- Trim across the top front of a freezer cabinet, above the door opening. It hides wiring, a lamp and a door switch.
- Datum, mm: x right from cabinet centre, f forward from its front sheet, z up from the ground.
- Cabinet top z 819; door gasket reaches z 766; closed door's back at f 16.
- Left neighbour ends at x −234.5. The hinge and the door's cut-away corner need x 234 to 298.5 below z 814.
- Lock striker, 22 mm across and 14 long, at x −212, z 804. A cam of 14 mm reach turns below it about z 785, at f 4.5 to 8.5, and leaves forward with the door.
- Lamp: x −145 to −75, z 770 to 782, f 0 to 9; shines down.
- Reed switch: x −50 to −22, z 786 to 794, f 0 to 6; worked by a magnet in the door.
- Cable to the door: clipped at x 222, f 7, z 790; runs on to the right, past the hinge.
- Screw anchors (3.5 mm): x −148, 0, 148, z 803.
- A dark cover, 332 × 49 × 2, sits flush in the middle.
- 2,000 a year; wiped with ethanol.

The panel must let a magnet work the reed switch behind it, which rules out a steel cover. I mould it in ABS as an open-backed box with 2.2 mm walls and 0.6° of draft, pulled straight forward.

It stands 14 mm deep, 2 mm short of the closed door, and its lower edge at z 770 stays 4 mm above the gasket. Over the hinge only the top edge runs on, 4.7 mm high. The box has no end wall at x 234, so the door's cable passes out there.

The middle is set back by 2 mm for the dark cover. The three screws sit there in 8 mm wells with 2.5 mm floors, so the cover hides them.

A 32.5 × 42 mm opening in the front wall lets the lock cam swing up behind the striker and leave with the door. A notch in the bottom wall clears the lamp by 0.3 mm at each end, which the draft narrows to 0.2 mm at the lamp's front. Both openings lie in the direction of pull, so the mould needs no slides.

CAD program (OpenSCAD, mm):

```openscad
// Head panel. x and z are the brief's; y runs backward from the front sheet, so f = -y.

$fn = 96;

HALF = 298.5;
HEIGHT = 819;
DRAFT = 0.6;
WALL = 2.5;
DOOR_Z = [49, 812];
LOCK_X = 212;
HEAD_Y = -14;
HEAD_Z = 770;
HEAD_HALF = 234;
BLACK_HALF = 166;
HEAD_SCREWS = [for (x = [-148, 0, 148]) [x, 803]];
LAMP_X = [-145, -75];

wall = 2.2;
step = HEAD_Y + 2;
eps = 0.01;

// A rod along y, from the first limit to the second; it narrows by the taper.
// "over" lengthens it backwards from its start, on the same slope.
module rod(x, y, z, r, taper = 0, over = 0) {
    way = sign(y[1] - y[0]);
    length = abs(y[1] - y[0]);
    translate([x, y[0] - way * over, z])
        rotate([-90 * way, 0, 0])
            cylinder(h = length + over,
                     r1 = r + over * tan(taper),
                     r2 = r - length * tan(taper));
}

// A rounded rectangle, extruded along y from the first limit to the second.
module block(x, y, z, r, taper = 0, over = 0) {
    hull()
        for (cx = [x[0] + r, x[1] - r], cz = [z[0] + r, z[1] - r])
            rod(cx, y, cz, r, taper, over);
}

// The middle of the panel, set back for the black front.
module black_step() {
    translate([-BLACK_HALF - 0.3, HEAD_Y - eps, HEAD_Z - eps])
        cube([2 * (BLACK_HALF + 0.3), step - HEAD_Y + eps, HEIGHT - HEAD_Z + 2 * eps]);
}

// The hollow back, with the screw bosses left standing.
module cavity() {
    difference() {
        block([wall - HEAD_HALF, HALF - wall], [0, HEAD_Y + wall],
              [HEAD_Z + wall, HEIGHT - wall], 1, DRAFT, eps);
        translate([-BLACK_HALF - WALL, HEAD_Y, HEAD_Z])
            cube([2 * (BLACK_HALF + WALL), step + wall - HEAD_Y, HEIGHT - HEAD_Z]);
        for (p = HEAD_SCREWS)
            rod(p[0], [step, 2 * eps], p[1], 6, 1);
    }
}

module screw_holes() {
    for (p = HEAD_SCREWS) {
        rod(p[0], [step, -WALL], p[1], 4, 1, eps);
        rod(p[0], [0, -WALL - eps], p[1], 2, 0, eps);
    }
}

module lamp_notch() {
    depth = 9.2;
    inset = depth * tan(DRAFT);
    out = eps * tan(DRAFT);
    x0 = LAMP_X[0] - 0.3;
    x1 = LAMP_X[1] + 0.3;
    translate([0, 0, HEAD_Z - 5])
        linear_extrude(10)
            polygon([[x0 - out, eps], [x0 + inset, -depth],
                     [x1 - inset, -depth], [x1 + out, eps]]);
}

difference() {
    block([-HEAD_HALF, HALF], [0, HEAD_Y], [HEAD_Z, HEIGHT], 1, DRAFT);
    black_step();
    cavity();
    screw_holes();
    // room for the hinge
    block([HEAD_HALF, HALF + 5], [HEAD_Y, eps], [HEAD_Z - 5, DOOR_Z[1] + 2.3], 1, DRAFT, eps);
    // lock pocket
    block([-LOCK_X - 12.5, -LOCK_X + 20], [HEAD_Y, HEAD_Y + wall + eps], [773.5, 815.5], 1, 0, eps);
    lamp_notch();
}
```
